A breaker or transformer truck rolls into its cubicle over a steel floor pan, and a pedal on the truck drops a tooth that locks it. We need the fixed piece on the pan that the tooth works against: 8 per building, 320 a year.

Depths count from the cubicle's front, heights from the pan. The tooth is 4 mm thick and 20 long. Its front face leans 14°, with the tip further forward. In service the tip spans 220 to 240; in the test position, 20 to 40. Dropped, it rests on the rail at 4; no stop on the truck holds it there. Half pressed, its front edge rises to 14.5; fully pressed, to 30.6. The pedal turns on a pin 150 nearer the aisle than that edge and 35 above it when dropped, and its tail weighs the tooth down with 0.9 N m.

It must hold both positions against a 250 N pull. Half pressed, the truck may move between them but must stop within 5 mm of the test position. Fully pressed, it rolls out. Pushed in from the aisle, the tooth must climb by itself.

The truck's edge passes over with a gap 19 wide and 27 high. The pan reaches 280 in front of the cubicle.

All the functions lie in one side profile, so the rail is a flat piece laser-cut from 10 mm S235, set on edge, welded to the pan and painted. The 4 mm tooth may stand 3 mm off centre and still land on it.

- **Body 12 mm high.** A half-pressed tooth at 14.5 slides over it.
- **Service notch.** Its front face leans 14° like the tooth's, so a pull on the truck draws the tooth down instead of lifting it. There is 1.5 mm of play for it to drop. 250 N on 4 x 8 mm is only 8 MPa.
- **Test notch.** In front of it a shoulder rises to 21 mm. It is there to catch a half-pressed tooth and so end the stroke; a fully pressed one clears it by almost 10 mm. The truck's edge clears it by 6. Its whole face leans 14° up to the top of the shoulder, so that a pull draws the tooth down as in service. On an upright face a 250 N pull would tend to lift the dropped tooth, and friction would have to hold it there. It would have to reach (250 x 35 - 900) / (250 x 150) = 0.21, and zinc on paint can't be counted on for more than 0.15. A half-pressed tooth would meet that face 24.5 below the pin and 152 behind it, and the foot carries the tail's weight, so it would need 24.5 / 152 = 0.16, which is also too much. The lean needs no friction: dropped, tan 14° = 0.25 is more than 35 / 150 = 0.23. Half pressed, the tooth's own face leans 10° and meets the shoulder's top edge 18 below the pin and 153 behind it, and tan 10° = 0.18 is more than 18 / 153 = 0.12. The truck stops 4.6 mm past the test position with the tooth dropped, and 3.6 mm past it with the tooth half pressed. If it stands hard against the face, it must be pushed in 1.3 mm before the pedal can lift the tooth out. The notch still needs a test.
- **Slopes toward the aisle.** The front end starts at 4 mm, level with the tooth as it lies in a notch, and rises over 40 mm. A second slope leads up the shoulder. But the tooth doesn't yet climb by itself: off the rail it sinks lower, and its back, upright down to the tip, butts on the pan's 3 mm edge and then on the rail's end, more than 1 mm too low for both. So the pedal's designer is asked to cut the tooth's lower back corner off 4 x 4 mm, which leaves 4 mm of its back upright in the test notch. Only with that corner off can the truck be pushed in as far as the test position without touching the pedal.

The model below shows the rail alone, without the tooth.

CAD program (CadQuery, mm):

```python
"""Notch rail. The pedal's tooth drops into it in the service and the test position; the shoulder before the second ends the racking stroke.
Drawn in place: y runs inward from the cubicle's front, and z upward from the underside of the 3 mm pan, so heights are 3 more than from the pan's top."""

from math import radians, tan
import cadquery as cq

BAY = 750
WIDE_BAY = 1125
TRAVEL = {BAY: 200, WIDE_BAY: 240}
PAN_T = 3
LUG_X = 45
PEDAL_T = 4
PEDAL_TOOTH = (220, 240)
NOTCH_Z = (7, 15)
SHOULDER_Z = 24
TOOTH_RAKE, NOTCH_PLAY = tan(radians(14)), 1.5  # a pull on the truck draws the tooth into either notch
NOTCH_T = 10

bay = BAY

(low, top), (front, back), travel = NOTCH_Z, PEDAL_TOOTH, TRAVEL[bay]
face, hook, x = front - 0.4 - travel, front - NOTCH_PLAY, LUG_X + PEDAL_T / 2
shoulder = [(face - (SHOULDER_Z - low) * TOOTH_RAKE, low), (face, SHOULDER_Z), (face - 30, SHOULDER_Z), (face - 60, top), (-190, top), (-230, low)]

rail = (
    cq.Workplane("YZ", origin=(x - NOTCH_T / 2, 0, 0))
    .polyline([(-230, PAN_T), (280, PAN_T), (280, top), (back + 3 - travel, top), (back + 3 - travel, low), *shoulder])
    .close()
    .extrude(NOTCH_T)
)
notch = (
    cq.Workplane("YZ")
    .polyline([(hook, low), (back + 3, low), (back + 3, top), (hook + (top - low) * TOOTH_RAKE, top)])
    .close()
    .extrude(BAY)
)

result = rail.cut(notch)
```
